- Winds the tendon of a finger exoskeleton, straight on a small gear motor's shaft.
- Shaft: 1.5 mm in diameter, with a flat that leaves 1.3 mm. The flat runs from 1.3 to 7.3 mm in front of the gearhead's face.
- Line: braided, 0.45 mm thick, 68 mm to be wound in and out. It must lie in one layer, with at least one turn always left on.
- From 25 N mm the line must get at least 13 N; at 78 rpm it must run at 12 mm/s or more.
- A pulley next to it leaves room for 7 mm diameter.
- The motor can't be taken apart, and the shaft end must stay free of screws.
- Twenty a year, dry indoor use.

The pull and the speed bracket the winding radius between 1.5 and 1.9 mm. A 3 mm barrel with 0.45 mm line gives 1.725 mm, so 14.5 N and 14 mm/s.

At that radius 68 mm is 6.3 turns. The 4.4 mm between the flanges takes eight at 0.5 mm pitch, which leaves the spare turn. The flanges are 5.4 mm across, so they stand 1.2 mm above the barrel, well over one layer.

The barrel's wall is only 0.7 mm over the bore, too thin for a set screw. Epoxy holds it instead: the bore is 1.55 mm, and a 0.8 mm cross hole over the shaft's flat lets the glue set as a key. The line goes through a 0.6 mm hole in the outer flange and is knotted behind it.

It is turned from 6061 aluminium, barrel and bore in one chucking so that they run true, then drilled twice.

The part in CadQuery (millimetres):

```python
"""Spool. The origin is the centre of its inner end, 1.3 mm in front of the gearhead's face; Z runs out along the shaft."""

import cadquery as cq

SPOOL_L, FLANGE_D, FLANGE_T, BARREL_D = 6, 5.4, 0.8, 3
ANCHOR_D, ANCHOR_R, EDGE = 0.6, 1.9, 0.15  # the tendon's anchor hole
SPOOL_BORE, KEY_D = 1.55, 0.8  # epoxy bonds the bore, and sets as a key on the shaft's flat and in a cross hole

groove = (
    cq.Workplane("XY", origin=(0, 0, FLANGE_T))
    .circle(FLANGE_D)
    .circle(BARREL_D / 2)
    .extrude(SPOOL_L - 2 * FLANGE_T)
)
key = cq.Workplane("YZ", origin=(0, 0, SPOOL_L / 2)).circle(KEY_D / 2).extrude(-BARREL_D)  # over the shaft's flat

spool = (
    cq.Workplane("XY")
    .circle(FLANGE_D / 2)
    .extrude(SPOOL_L)
    .edges("%CIRCLE")
    .chamfer(EDGE)
    .cut(groove)
    .faces(">Z")
    .workplane(origin=(0, 0, 0))
    .hole(SPOOL_BORE)
    .cut(key)
    .faces(">Z")
    .workplane(origin=(0, 0, 0))
    .pushPoints([(0, -ANCHOR_R)])  # the tendon is knotted behind this hole
    .hole(ANCHOR_D, FLANGE_T)
)

result = spool
```
